We need a piece that ties a bought swivel caster to the rocking arm of a delivery robot, one on each side, 3,000 a year in all.

Measure from the caster's swivel axis and the top of its mounting plate. That plate is 64 mm square and 3 mm thick, with four holes for M6 screws on a 45 mm square, put in from below.

The arm is a 25 mm thick bar whose middle lies 10.5 mm inboard of the swivel. Its flat underside is 10 mm above the caster's plate. It starts 32 mm behind the swivel and ends at a shoulder 77 mm behind. It has two M8 threads, 43 and 63 mm behind.

The chassis lies 41 mm inboard, and 30 mm inboard from 37 mm behind the swivel onward. The caster pushes up with as much as 450 N, anywhere within 20 mm of the swivel. Indoors, on floors that are mopped.

The arm's underside and the caster's top are flat and 10 mm apart, so a flat 10 mm plate fills the gap and needs no bend. A 64 mm square covers the caster. From it a tongue runs back to the shoulder, which locates it. Its outer side slants, so that it narrows from 55 mm at the square to the arm's 25 mm at the shoulder.

The weakest section is the tongue's root, where the arm begins. The load can stand 32 + 20 = 52 mm ahead of it, so 450 N gives 23.4 N m and 26 MPa in 55 x 10 mm. Even if only the 25 mm under the arm carried it, that would be 56 MPa. Mild steel S235 takes that easily.

The four M6 holes are tapped right through, and the two 9 mm holes for the M8 screws are plain. With no countersinks the same piece serves both sides: turned over, it fits the other arm.

It is laser cut, then drilled and tapped in a jig, tumbled to take off the edges, and zinc plated against mop water.

The model, in build123d:

```python
"""Caster seat. Drawn for the left arm; turned over, it fits the right one.

The swivel axis stands at x = 148, y = -175, and the top of the caster's plate at z = -5; +x is outboard and +y to the rear.
"""

from build123d import *

CASTER_X = 148
CASTER_Y = 175
CASTER_PLATE = 64
CASTER_HOLES = 45
CARRIER_X = 137.5
CARRIER_THICK = 25
SEAT_THICK = 10
SEAT_END = -98
SEAT_SCREW_YS = (-132, -112)


def figure(points):
    """A face in XY through corners (x, y) or (x, y, radius)."""
    face = Face(Wire.make_polygon([p[:2] for p in points]))
    for p in points:
        if len(p) > 2 and p[2] > 0:
            face = face.fillet_2d(p[2], [face.vertices().sort_by_distance((*p[:2], 0))[0]])
    return face


def grid(size, at=(0, 0), edge=0):
    """The four corners of a rectangle, moved in by edge."""
    return [(at[0] + i * (size[0] / 2 - edge), at[1] + j * (size[1] / 2 - edge)) for i in (-1, 1) for j in (-1, 1)]


def caster_screws(side):
    return [at for x in (-CASTER_X, CASTER_X) for at in grid((CASTER_HOLES, CASTER_HOLES), (x, side * CASTER_Y))]


(inner, outer), (front, rear) = ([c + k * CASTER_PLATE / 2 for k in (-1, 1)] for c in (CASTER_X, -CASTER_Y))
near, far = (CARRIER_X + k * CARRIER_THICK / 2 for k in (-1, 1))
with BuildPart() as seat:
    with BuildSketch():
        add(figure([(inner, front, 7), (outer, front, 7), (outer, rear, 7), (far, SEAT_END, 3), (near, SEAT_END, 3), (near, rear, 2), (inner, rear, 4)]))
        for d, places in ((6, caster_screws(-1)[4:]), (9, [(CARRIER_X, y) for y in SEAT_SCREW_YS])):
            with Locations(*places):
                Circle(d / 2, mode=Mode.SUBTRACT)
    extrude(amount=SEAT_THICK / 2, both=True)

result = seat.part
```
